The upper part of a pipette carousel turns on this fixed axle, and the whole stand is lifted through it. Heights are from the top face of the plastic column that holds it.

- Below: the column is moulded round the axle, in a boss 16 mm across and 20 mm deep.
- Two ball bearings, 8 mm bore and 7 mm wide, sit with a 34 mm spacer between their inner rings. The lower ring starts at 13.5 mm and the upper one ends at 61.5 mm.
- An M4 × 10 screw with a 1 mm washer enters from above and must clamp both inner rings.
- The lower ring needs a shoulder that stays clear of the bearing's seal, so no wider than 11 mm.
- Loads: 100 N upward pull, 360 N mm tilt, 22 N mm bearing drag.
- Cleaner and 70% ethanol may reach it.
- 20,000 a year.

Round steps on one axis make this a turned part. Stainless steel 303 machines freely and resists the cleaner. I start from 10 mm bar and leave it uncut as the collar, whose end is the lower bearing's shoulder, 1 mm wide all round.

The journal is 7.98 mm, so the bearings slide on. It ends at 61 mm, 0.5 mm below the upper ring's face; if it stood level or higher, the washer would bear on the axle and leave the rings loose. The M4 thread is 12 mm deep, more than the 8.5 mm that the screw enters.

The lower end is 8 mm thick and reaches 17.5 mm into the plastic. A groove 2.5 mm wide, cut to 6.5 mm, takes the pull: 100 N on 17 mm² is 5.9 MPa in the plastic. The groove is also the weakest section, where 360 N mm gives at most 13 MPa, little for steel.

A round and smooth lower end has nothing to stop it turning: only the plastic's shrinkage grips it. Bearing drag is small, but tightening the M4 screw puts about 1 N m on the axle, 45 times as much, and a smooth end may spin in the column. So the 8 mm end has a straight knurl of 0.8 mm pitch below the groove, from -16 to -8 mm, whose crests rise to 8.4 mm across. Over that 8 mm length, 1 N m shears the plastic round the crests at only 1.1 MPa, and the knurl is rolled on the same lathe.

The part in OpenSCAD (millimetres):

```openscad
// Spindle.

$fn = 96;

COLUMN_TOP = 232; // the column goes on inside the rotor
ROTOR_Z = 206.5;
ROTOR_H = 102.5;
NOTCH_H = 15.5;
HUB_L = 48;
HUB_TOP = ROTOR_H - NOTCH_H;
HUB_Z = HUB_TOP - HUB_L;
BEARING_BORE = 8;
COLLAR_D = 10;
COLLAR_Z = -1.5;
JOURNAL_D = BEARING_BORE - 0.02;
TIP_CHAMFER = 1;
ANCHOR_D = 8;
ANCHOR_END = -17.5;
GROOVE_D = 6.5;
GROOVE_Z = -7;
GROOVE_W = 2.5;
KNURL_Z = -16; // the knurl keeps the spindle from turning in the column
KNURL_L = 8;
KNURL_PITCH = 0.8;
TAP_D = 4;
TAP_PITCH = 0.7;
TAP_DEPTH = 12;
DRILL_DEPTH = 14.5;
SHOULDER_Z = ROTOR_Z + HUB_Z - COLUMN_TOP;
SPINDLE_TOP = SHOULDER_Z + HUB_L - 0.5; // short of the upper bearing's face, so that the screw clamps both inner rings

eps = 0.01;

anchor = ANCHOR_D / 2;
collar = COLLAR_D / 2;
journal = JOURNAL_D / 2;

module section() {
    difference() {
        polygon([
            [0, ANCHOR_END],
            [anchor - TIP_CHAMFER, ANCHOR_END],
            [anchor, ANCHOR_END + TIP_CHAMFER],
            [anchor, COLLAR_Z],
            [collar, COLLAR_Z],
            [collar, SHOULDER_Z],
            [journal, SHOULDER_Z],
            [journal, SPINDLE_TOP - TIP_CHAMFER],
            [journal - TIP_CHAMFER, SPINDLE_TOP],
            [0, SPINDLE_TOP]
        ]);
        translate([GROOVE_D / 2, GROOVE_Z])
            square([anchor, GROOVE_W]);
        translate([GROOVE_D / 2, KNURL_Z]) // filled by the knurl
            square([anchor, KNURL_L]);
    }
}

// Straight and rolled: the crests rise as far as the roots sink.
module knurl() {
    teeth = round(PI * ANCHOR_D / KNURL_PITCH);
    translate([0, 0, KNURL_Z])
        linear_extrude(height = KNURL_L)
            polygon([for (i = [0 : 2 * teeth - 1])
                (anchor + (i % 2 == 0 ? 1 : -1) * KNURL_PITCH / 4) * [cos(180 * i / teeth), sin(180 * i / teeth)]]);
}

module tapped_hole() {
    translate([0, 0, -DRILL_DEPTH])
        cylinder(h = DRILL_DEPTH, d = TAP_D - TAP_PITCH);
    translate([0, 0, -TAP_DEPTH])
        cylinder(h = TAP_DEPTH + eps, d = TAP_D);
}

difference() {
    union() {
        rotate_extrude()
            section();
        knurl();
    }
    translate([0, 0, SPINDLE_TOP])
        tapped_hole();
}
```
